Users of a rotary table read fine angles on this ring. One turn of the crank moves the table by 10 degrees; the ring must show 15 arc minutes or finer and be set to zero by hand at any crank position.

Distances are outwards from the end face of a fixed sleeve, 40 mm across, which carries the index mark.

- Collar on the crank shaft: flange 31.5 mm across, from 0.05 to 2.05; then a barrel of 19.95 mm.
- Handwheel hub, 36 mm across, at 15.45.
- Wave washer, 20.3 x 28 mm, against the hub; it gives 20 N at 1.2 mm height.
- The crank itself is braked with about 110 N mm, and must not move during zeroing.
- Oily fingers, chips, workshop light.
- 1,500 a year.

Ten degrees divide well into 60 marks of 10 minutes. On a 40 mm rim they are 2.1 mm apart, easy to read, and the rim lines up with the sleeve's index. The marks run from the inner edge, 3 mm long, with every sixth 5 mm long for whole degrees. Without figures the ten long marks look alike, and once the crank has turned, nobody can tell which of them was zero. So the figures 0 to 9, 3 mm high, are engraved at the ends of the long marks, where 5.5 mm of plain rim is free, in the order in which they pass the index as the crank turns clockwise. They stand upright for a user at the crank, and are made of straight strokes 0.4 mm wide.

I turn the ring from free-cutting steel, which also engraves and knurls cleanly, and leave it bright so that the marks show.

It is 15 mm long and runs on the collar's barrel with a 20 mm bore. A 33 mm recess 1.8 mm deep fits over the collar's flange, so the rim comes within 0.25 mm of the index. A second recess, 1 mm deep, houses the wave washer and keeps it at 1.2 mm.

The 20 N rubs at about 12 and 13 mm radius: 20 × 0.15 × 25 = 75 N mm to slip, less than the crank's brake. A knurled band 41 mm across and 4 mm wide, at the outer end, gives oily fingers a grip clear of the marks.

The model, in FreeCAD:

```python
"""Dial. The origin is on its inner face; a wave washer presses it on the collar's flange."""

import math
import FreeCAD as App
import Part
from FreeCAD import Vector

EDGE = 0.5
KNURL_PITCH, KNURL_W, KNURL_LEAN = 2, 0.45, 30
TICK_D = 1
TICK_H = 0.1
TICK_LONG = 5
TICK_SHORT = 3
FIGURE_W, FIGURE_H, FIGURE_Z, STROKE_W = 1.8, 3, 7.75, 0.4  # midway between the long marks and the band
# The strokes of 0 to 9, from point to point of nine that lie like the keys 1 to 9 of a telephone
FIGURES = ["13971", "428", "136479", "135697", "9346", "314697", "317964", "138", "4631796", "793146"]
DIAL_D = 40
DIAL_L, DIAL_BAND, BAND_D, DIAL_GAP, DIAL_TICKS = 15, 4, 41, 0.2, 60
COLLAR_D = 20
COLLAR_T = 2
DIAL_RECESS = 33
WAVE_H = 1.2

X, Z = Vector(1, 0, 0), Vector(0, 0, 1)


def section(*points):
    corners = [Vector(x, 0, z) for x, z in points]
    return Part.Face(Part.makePolygon(corners + corners[:1]))


def ticks(d, count, every, depth=TICK_H):
    """Graduation grooves up a rim from z = 0, each so many of them long."""
    r = d / 2 + TICK_D / 2 - depth
    angles = [2 * math.pi * k / count for k in range(count)]
    return [Part.makeCylinder(TICK_D / 2, TICK_SHORT if k % every else TICK_LONG, Vector(r * math.cos(a), r * math.sin(a), 0))
            for k, a in enumerate(angles)]


def figure(path):
    """The cut for a figure on the rim at +x, with its top toward the marks, to be read from the crank."""
    across, down = (FIGURE_W - STROKE_W) / 2, (FIGURE_H - STROKE_W) / 2
    keys = [divmod(int(key) - 1, 3) for key in path]
    points = [Vector(DIAL_D / 2 - TICK_H, (1 - column) * across, FIGURE_Z + (row - 1) * down) for row, column in keys]
    strokes = []
    for a, b in zip(points, points[1:]):
        stroke = Part.makeBox(1, STROKE_W, (b - a).Length + STROKE_W, Vector(0, -STROKE_W / 2, -STROKE_W / 2))
        place = App.Placement(a, App.Rotation(X, math.degrees(math.atan2(a.y - b.y, b.z - a.z))))
        strokes.append(stroke.transformed(place.toMatrix()))
    return strokes[0].fuse(strokes[1:])


def knurl(shape, d, z, width, leans=(-KNURL_LEAN, KNURL_LEAN)):
    """Cuts V grooves round a band whose middle is at z, one set for each lean."""
    count = round(math.pi * d / KNURL_PITCH)
    for lean in leans:
        groove = Part.makeBox(KNURL_W, KNURL_W, width, Vector(-KNURL_W / 2, -KNURL_W / 2, -width / 2))
        place = App.Placement(Vector(d / 2, 0, z), App.Rotation(X, lean) * App.Rotation(Z, 45))
        groove = groove.transformed(place.toMatrix())
        shape = shape.cut([groove.rotated(Vector(), Z, 360 * k / count) for k in range(count)])
    return shape


inner, outer, band = COLLAR_T - DIAL_GAP, DIAL_L + DIAL_GAP - WAVE_H, DIAL_L - DIAL_BAND
profile = section((DIAL_RECESS / 2, 0), (DIAL_D / 2, 0), (DIAL_D / 2, band - EDGE), (BAND_D / 2, band), (BAND_D / 2, DIAL_L - EDGE),
                  (BAND_D / 2 - EDGE, DIAL_L), (DIAL_RECESS / 2, DIAL_L), (DIAL_RECESS / 2, outer), (COLLAR_D / 2, outer),
                  (COLLAR_D / 2, inner), (DIAL_RECESS / 2, inner))
dial = profile.revolve(Vector(), Z, 360)
dial = dial.cut(ticks(DIAL_D, DIAL_TICKS, 6))
# Anticlockwise as seen from the crank, so that they count up as it turns clockwise
dial = dial.cut([figure(path).rotated(Vector(), Z, 360 * k / len(FIGURES)) for k, path in enumerate(FIGURES)])
dial = knurl(dial, BAND_D, DIAL_L - DIAL_BAND / 2, 1.5 * DIAL_BAND)

result = dial.removeSplitter()
Part.show(result)
```
